At dusk the pilot has to see which end of a toy quadcopter is its nose, and a red light there shows it. The lens fills a window in the 0.9 mm nose wall, which leans about 30° from upright on average and has its outer face 51 mm ahead of the body's centre at z -12.5. Above z -5 the wall is an almost upright band, 53.8 mm ahead at its lower edge. From that edge a short slope, 36° from upright, runs back to the rest of the wall at about z -6. Seen from the front, with heights from the body's seam, the window has its point at z -4.7. Its sides curve through x ±6.9 at z -11.4 to x ±9.1 at z -20.7, and its base arches up to z -19.7. Corners are rounded 1 mm.

A clear 3 mm LED points forward on the centre line at z -13, with the front of its 3.8 mm rim 43 mm ahead of the body's centre. The lens is fitted from inside, must not be pushed in by knocks or fall out, and sees sun and 0 to 40 °C. Yearly need: 60,000.

Polycarbonate, moulded in red, colours the clear LED's light and takes the knocks that a nose gets. Ordinary ABS would not be transparent.

The lens is 0.12 mm smaller than the window all round and stands about 0.25 mm proud, so a small fitting error doesn't show as a sunk edge. Behind the wall a flange reaches 1.2 mm past the window. It stops the lens from coming out forward and gives the cement a face to hold. I leave it off along the base, where the body's floor is close.

At the lens's point, lens and flange follow the upright band and the short slope under it. On the hull's curve alone, above z -5.7 the front face would lie up to 0.4 mm under the skin and the flange would stand about 0.4 mm off the wall. With the band and the slope, the front face stands proud right up to the point, and the flange lies close behind the wall there too.

The LED's holder is part of the lens: a round boss with a 3.16 mm bore, 4.5 mm deep, which the rim stops against. That aims the LED without another bracket. Boss and bore taper along the fore-and-aft line on which the mould opens, so it needs no slide.

The model, in FreeCAD:

```python
"""Nose lens."""

import math
import FreeCAD as App
import Part
from FreeCAD import Vector

WALL = 0.9  # the thinnest ABS that fills
DRAFT = 0.75
BELLY = [(-22.7, 26.5, 36.5, 37.5), (-21.8, 29.2, 40.8, 41.6), (-19.9, 32.9, 44.7, 45.4), (-16.8, 37.2, 48.2, 49.8), (-12.5, 40.3, 51.1, 53.7), (-7.5, 41.8, 52.8, 55.7), (-2.2, 42.4, 53.4, 56.4)]
BELLY_FULLNESS = 5
SEAM_Y, BAND_EDGE, SLOPE_LEAN = 54, (53.825, -5), 36  # the nose's upright band, from the seam to its lower edge (y, z), and the short slope under it
SHIELD_TIP_Z, SHIELD_SIDE, SHIELD_CORNER, SHIELD_ARCH_Z = -4.7, (6.9, -11.4), (9.1, -20.7), -19.7
NOSE_BACK_Y = 43
NOSE_LED_Z = -13
LED_D = 3
LENS_WALL = 1.1
LENS_FLANGE = 1.2
FAR = 170


def belly_ring(z, half_width, nose, tail, count=48):
    points = []
    for k in range(count):
        c, s = math.cos(k * math.tau / count), math.sin(k * math.tau / count)
        out = (abs(c) ** BELLY_FULLNESS + abs(s) ** BELLY_FULLNESS) ** (-1 / BELLY_FULLNESS)
        points.append(Vector(half_width * c * out, (nose if s > 0 else tail) * s * out, z))
    curve = Part.BSplineCurve()
    curve.interpolate(Points=points, PeriodicFlag=True, Parameters=[float(k) for k in range(count + 1)])
    return Part.Wire(curve.toShape())


def belly(depth):
    """The body's hull, with the nose's upright band and the short slope under it, that far under the skin."""
    rings = []
    for k, (z, *sizes) in enumerate(BELLY):
        a, b = BELLY[max(k - 1, 0)], BELLY[min(k + 1, len(BELLY) - 1)]
        slopes = [math.atan2(b[0] - a[0], b[i] - a[i]) for i in (1, 2, 3)]
        rings.append(belly_ring(z + depth, *(size - depth * math.tan(slope / 2) for size, slope in zip(sizes, slopes))))
    hull = Part.makeLoft(rings, True, False, False, 8)
    (edge_y, edge_z), lean = BAND_EDGE, math.radians(SLOPE_LEAN)
    edge_y -= depth / math.cos(lean)
    # band and slope, flat over the lens's width; the slope runs on into the hull
    outline = [(SEAM_Y - depth, depth), (edge_y, edge_z), (edge_y - 5 * math.tan(lean), edge_z - 5), (NOSE_BACK_Y, edge_z - 5), (NOSE_BACK_Y, depth)]
    points = [Vector(-10, y, z) for y, z in outline]
    band = Part.Face(Part.makePolygon(points + points[:1])).extrude(Vector(20, 0, 0))
    return hull.fuse(band).removeSplitter()


def shield(grow, back):
    """The nose lens as seen from the front, larger all round by grow, from y = back forward."""
    def at(x, z):
        return Vector(x, back, z)

    def flip(p):
        return Vector(-p.x, p.y, p.z)

    side = Part.Circle(at(0, SHIELD_TIP_Z), at(*SHIELD_SIDE), at(*SHIELD_CORNER))
    arch = Part.Circle(at(*SHIELD_CORNER), at(0, SHIELD_ARCH_Z), at(-SHIELD_CORNER[0], SHIELD_CORNER[1]))
    s, a = side.Center, arch.Center

    # centres of the corner roundings, which stay put as the outline grows
    reach_side, reach_arch = side.Radius - 1, arch.Radius + 1
    tip = at(0, s.z + math.sqrt(reach_side ** 2 - s.x ** 2))
    span = (a - s).Length
    u = (a - s).normalize()
    along = (reach_side ** 2 - reach_arch ** 2 + span ** 2) / (2 * span)
    corner = s + u * along + Vector(-u.z, 0, u.x) * math.sqrt(reach_side ** 2 - along ** 2)

    radius = 1 + grow
    to_tip = (tip - s).normalize()
    to_corner = (corner - s).normalize()
    to_arch = (a - corner).normalize()
    p1 = tip + to_tip * radius
    p2 = s + (to_tip + to_corner).normalize() * (side.Radius + grow)
    p3 = corner + to_corner * radius
    p4 = corner + (to_corner + to_arch).normalize() * radius
    p5 = corner + to_arch * radius
    arcs = [
        Part.Arc(flip(p1), tip + Vector(0, 0, radius), p1),
        Part.Arc(p1, p2, p3),
        Part.Arc(p3, p4, p5),
        Part.Arc(p5, at(0, a.z + arch.Radius - grow), flip(p5)),
        Part.Arc(flip(p5), flip(p4), flip(p3)),
        Part.Arc(flip(p3), flip(p2), flip(p1)),
    ]
    outline = Part.Wire([arc.toShape() for arc in arcs])
    return Part.Face(outline).extrude(Vector(0, 70 - back, 0))


def inward(depth):
    """A step square to the nose's skin."""
    return Vector(0, -0.85 * depth, 0.55 * depth)


inner = belly(WALL)
narrowing = math.tan(math.radians(DRAFT))

flange = shield(LENS_FLANGE, NOSE_BACK_Y)
flange_z = SHIELD_ARCH_Z + 0.5
flange = flange.common(Part.makeBox(FAR, FAR, -flange_z, Vector(-FAR / 2, -FAR / 2, flange_z)))
flange = flange.common(inner.translated(inward(0.04))).removeSplitter()

lens = shield(-0.12, NOSE_BACK_Y)
lens = lens.common(belly(0).translated(inward(-0.25))).removeSplitter()
lens = lens.fuse(flange).removeSplitter()
lens = lens.cut(inner.translated(inward(LENS_WALL + 0.35))).removeSplitter()

# the LED's holder
holder_r = LED_D / 2 + LENS_WALL + 0.35
holder = Part.makeCone(holder_r, holder_r - 9 * narrowing, 9, Vector(0, NOSE_BACK_Y + 9, NOSE_LED_Z), Vector(0, -1, 0))
lens = lens.fuse(holder.common(inner.translated(inward(0.5)))).removeSplitter()
led_r = LED_D / 2 + 0.08
lens = lens.cut(Part.makeCone(led_r, led_r - 4.5 * narrowing, 4.5, Vector(0, NOSE_BACK_Y, NOSE_LED_Z), Vector(0, 1, 0)))

result = lens.removeSplitter()
Part.show(result)
```
